- Fairing at the end of a drone's arm, round the motor's mount and the speed controller. It carries no flight load.
- Datum: motor axis crossing arm axis; the arm comes from -x.
- Arm: 38 mm tube.
- Mount: deck 20 mm along the arm, 55 mm across, top at z = 51. It goes in from below and must locate the fairing sideways.
- Spinning motor above: 91 mm across, from z = 52.5 up.
- Controller: 50 x 15 x 32 mm, standing on the bottom cover at y = 29.5; it goes in with the cover.
- Cover: 99 mm disc at z = -24.8, on four M3 rivet nuts (5 mm body, 0.8 mm head) at 45.5 mm radius, on the diagonals.
- Three motor leads pass the roof at x = 36 in a 10 mm grommet.
- Sun, rain, and damp that makes some plastics swell.
- 1,200 a year.

With 1,200 a year a mould pays, where printing each one would not. The shape is a closed hollow with a neck, so I blow-mould it in PA6 with a 1.5 mm wall and mill the openings.

The roof ends at z = 50.5, 2 mm under the spinning motor. Its window is 55.3 mm across for the 55 mm deck, which locates the pod. Along the arm it is 26 mm for a 20 mm deck: 3 mm of elastic adhesive at each end lets the nylon swell.

The bottom opening is 80 mm across, which passes the mount and leaves a rim for the rivet nuts. The controller's outer corners stand 45 mm from the axis, outside that circle, so the opening has a lobe of 52 x 17 mm for them.

Toward the arm the body flows into a neck that ends at x = -100. It is bored 38.3 mm for 30 mm and bonded to the tube.

The part in CadQuery (millimetres):

```python
"""Pod."""

import math
import cadquery as cq

GLUE_GAP = 0.3
RIVET_NUT = {3: (5, 7, 0.8, 6), 8: (11, 12.5, 0.6, 13)}  # body, head, its thickness, length as set
TUBE_D = 38
MOUNT_TOP = 51
MOUNT_L = 20
MOUNT_W = 55
POD_TOP, POD_BOTTOM, POD_WALL = MOUNT_TOP - 0.5, -24, 1.5
POD_OUTLINE = [(55, POD_BOTTOM, 6), (52.5, 30, 20), (48.5, 39, 15), (47, POD_TOP, 4)]
NECK_ROWS = [(-100, 20, -20, 20), (-86, 20.7, -20.3, 21.2), (-73, 22, -20.7, 23.7), (-63, 24.2, -21.1, 27.5), (-55, 27.3, -21.6, 32.5), (-48, 31.3, -22, 37), (-41, 35, -22.2, 39), (-34, 36, -21.5, 38)]
NECK_END, NECK_BORE, NECK_DEPTH, NECK_BLEND = NECK_ROWS[0][0], TUBE_D + GLUE_GAP, 30, 16
POD_OPENING, POD_WINDOW, POD_WINDOW_R = 80, (MOUNT_L + 6, MOUNT_W + GLUE_GAP), 3
COVER_SCREW_R = 45.5
COVER_SCREWS = [45, 135, 225, 315]
LEAD_R = 36
GROMMET_D = 10
ESC = (50, 15, 32)
ESC_Y = 29.5
ESC_PLAY = 1


def around(radius, angles):
    return [(radius * math.cos(math.radians(a)), radius * math.sin(math.radians(a))) for a in angles]


def outline(points):
    """A polygon with rounded corners; a point's third number is its own radius."""
    wire = cq.Wire.makePolygon([cq.Vector(x, 0, z) for x, z, _ in points], close=True)
    for x, z, radius in points:
        if radius:
            point = cq.Vector(x, 0, z)
            corner = min(wire.Vertices(), key=lambda v: (v.Center() - point).Length)
            wire = wire.fillet2D(radius, [corner])
    return wire


def pod_form(inset=0):
    """The closed form of the pod with its neck, or the room inside it."""
    # the inset brings the inner side of the contour onto the axis
    contour = outline([(-inset, POD_BOTTOM, 0), *POD_OUTLINE, (-inset, POD_TOP, 0)])
    if inset:
        contour = contour.offset2D(-inset)[0]
    rings = []
    for k, (x, *sizes) in enumerate(NECK_ROWS):
        a, b = NECK_ROWS[max(k - 1, 0)], NECK_ROWS[min(k + 1, len(NECK_ROWS) - 1)]
        half, low, top = (v - math.copysign(inset, v) * math.hypot(1, (b[i] - a[i]) / (b[0] - a[0])) for i, v in enumerate(sizes, 1))
        ring = cq.Edge.makeEllipse(
            (top - low) / 2,
            half,
            pnt=cq.Vector(x + inset * (k == 0), 0, (top + low) / 2),
            dir=cq.Vector(1, 0, 0),
            xdir=cq.Vector(0, 0, -1),
        )
        rings.append(cq.Wire.assembleEdges([ring]))
    return (
        cq.Workplane("XZ")
        .newObject([contour])
        .toPending()
        .revolve(360, (0, 0, 0), (0, 1, 0))
        .union(cq.Workplane(obj=cq.Solid.makeLoft(rings)))
        .faces("%BSPLINE")
        .edges()
        .filter(lambda e: e.BoundingBox().xmin > NECK_END / 2 - 10)
        .fillet(NECK_BLEND + inset)
    )


def pod_window():
    """The mount's deck stands through it and locates it sideways. Elastic adhesive fills the gaps before and behind the deck, so that the roof can move along the arm as the nylon swells."""
    return (
        cq.Workplane("XY", origin=(0, 0, POD_TOP))
        .box(*POD_WINDOW, 2 * (POD_WALL + 1))
        .edges("|Z")
        .fillet(POD_WINDOW_R)
    )


def pod_opening():
    """The mount comes in through it, and the speed controller through its lobe."""
    lobe = (
        cq.Workplane("XY", origin=(0, ESC_Y, POD_BOTTOM))
        .rect(*(size + 2 * ESC_PLAY for size in ESC[:2]))
        .extrude(POD_WALL + 1)
        .edges("|Z")
        .fillet(3.5)
    )
    return cq.Workplane("XY", origin=(0, 0, POD_BOTTOM)).circle(POD_OPENING / 2).extrude(POD_WALL + 1).union(lobe)


grommet_hole = cq.Workplane("XY", origin=(LEAD_R, 0, POD_TOP)).circle(GROMMET_D / 2).extrude(-(POD_WALL + 1))
screw_holes = (
    cq.Workplane("XY", origin=(0, 0, POD_BOTTOM))
    .pushPoints(around(COVER_SCREW_R, COVER_SCREWS))
    .circle(RIVET_NUT[3][0] / 2)
    .extrude(POD_WALL + 1)
)
neck_bore = cq.Workplane("YZ", origin=(NECK_END, 0, 0)).circle(NECK_BORE / 2).extrude(NECK_DEPTH)

result = (
    pod_form()
    .cut(pod_form(POD_WALL))
    .cut(pod_window())
    .cut(grommet_hole)
    .cut(pod_opening())
    .cut(screw_holes)
    .cut(neck_bore)
)
```
